- The turning post between a reception robot's body and its head. Four leads with plugs pass up through it and need a 13 mm clear way.
- Datum: underside of the head's yoke; distances run down the axis.
  - yoke: 3 mm sheet, 15 mm centre hole, four 3.4 mm holes on a 24 mm circle, at 45 degrees to the front
  - gear: 20 mm bore, 64 to 81, with an M4 set screw at 69 pointing at the axis from the front
  - bearings, 20 mm bore: 86.5 to 93.5 and 107.5 to 114.5, with loose rings filling the gaps
  - circlip for a 20 mm shaft, its upper face at 120
- Bushes 15 mm across and 8 mm long protect the leads at both ends; the upper one passes through the yoke first.
- The gear is fitted before the spindle is lowered through the bearings.
- Loads: 4 N m peak torque; 1.4 kg head with its nod axis 57 mm above the datum.
- 100 needed yearly.

The leads set the bore at 13 mm and the bearings set the outside at 20 mm. Between them 4 N m gives only about 3 MPa in torsion, so aluminium is ample and easy to turn.

The spindle is 128 mm long. Its upper 64 mm is 30 mm thick, for two reasons: the four M3 threads on the 24 mm circle need metal around them, and the step gives the gear a shoulder to seat against. Below it, 20.01 mm carries gear and bearings with a light press. The last 10 mm are 19.97 mm, so the bearings start easily.

Both ends are counterbored to 15 mm for the bushes, 6 mm deep above, where the yoke takes part of the length, and 9 mm below. The circlip groove lies over the lower counterbore and leaves a 2 mm wall, which sees only axial load. The thinnest place is outside the M3 threads: 1.5 mm, and 1 mm at the chamfered rim.

A flat 1 mm deep, milled at the front, seats the gear's set screw.

The part in OpenSCAD (millimetres):

```openscad
// Neck spindle. Its lower end is at z = 0 and the yoke's underside at z = 128; the front is toward -y.

$fn = 96;
eps = 0.01;

SHOULDER_Z = 1268;
HOUSING_TOP = 32;
SEAT_D = 20.01;
SLIP_D = 19.97;
CLIP_D = 19;
BRIDGE_Z = SHOULDER_Z + HOUSING_TOP;
NECK_BORE = 13;
NECK_BUSH = 15;
SPINDLE_PCD = 24;
YOKE_Z = 1388;
SPINDLE_Z = BRIDGE_Z - 40;  // the spindle's lower end, as a height above the robot's floor
SPINDLE_LONG = YOKE_Z - SPINDLE_Z;
HEAD_D = 30;
SLIP_TOP = 10;
SEAT_TOP = 64;
LOWER_BUSH = 9;  // depths of the bush seats
UPPER_BUSH = 6;
SPINDLE_GROOVE = [CLIP_D, 6.7, 1.3];  // diameter, start, width
SPINDLE_FLAT = [9, 55, 8];  // distance from the axis, start, length
PITCH = 0.5;  // M3
edge = 0.5;

// Holes down from z = 0, from a little above it.
module drill(d, depth) {
    translate([0, 0, -depth]) cylinder(d = d, h = depth + 2);
}

// A thread of that depth, and the tap drill's hole three pitches beyond it.
module tap_blind(size, depth) {
    drill(size, depth);
    drill(size - PITCH, depth + 3 * PITCH);
}

// The turned steps, with a lead-in chamfer on each corner that stands out.
module lathe_section() {
    upper = SPINDLE_LONG - UPPER_BUSH;
    difference() {
        polygon([
            // outside, upward
            [SLIP_D / 2 - edge, 0],
            [SLIP_D / 2, edge],
            [SLIP_D / 2, SLIP_TOP],
            [SEAT_D / 2, SLIP_TOP],
            [SEAT_D / 2, SEAT_TOP],
            [HEAD_D / 2 - edge, SEAT_TOP],
            [HEAD_D / 2, SEAT_TOP + edge],
            [HEAD_D / 2, SPINDLE_LONG - edge],
            [HEAD_D / 2 - edge, SPINDLE_LONG],
            // inside, downward
            [NECK_BUSH / 2 + edge, SPINDLE_LONG],
            [NECK_BUSH / 2, SPINDLE_LONG - edge],
            [NECK_BUSH / 2, upper],
            [NECK_BORE / 2 + edge, upper],
            [NECK_BORE / 2, upper - edge],
            [NECK_BORE / 2, LOWER_BUSH + edge],
            [NECK_BORE / 2 + edge, LOWER_BUSH],
            [NECK_BUSH / 2, LOWER_BUSH],
            [NECK_BUSH / 2, edge],
            [NECK_BUSH / 2 + edge, 0]
        ]);
        translate([SPINDLE_GROOVE[0] / 2, SPINDLE_GROOVE[1]])
            square([5, SPINDLE_GROOVE[2]]);
    }
}

module spindle() {
    difference() {
        rotate_extrude() lathe_section();

        translate([-HEAD_D / 2 - eps, -20, SPINDLE_FLAT[1]])
            cube([HEAD_D + 2 * eps, 20 - SPINDLE_FLAT[0], SPINDLE_FLAT[2]]);

        for (k = [0 : 3])
            rotate([0, 0, 45 + k * 90])
                translate([SPINDLE_PCD / 2, 0, SPINDLE_LONG])
                    tap_blind(3, 9);
    }
}

spindle();
```
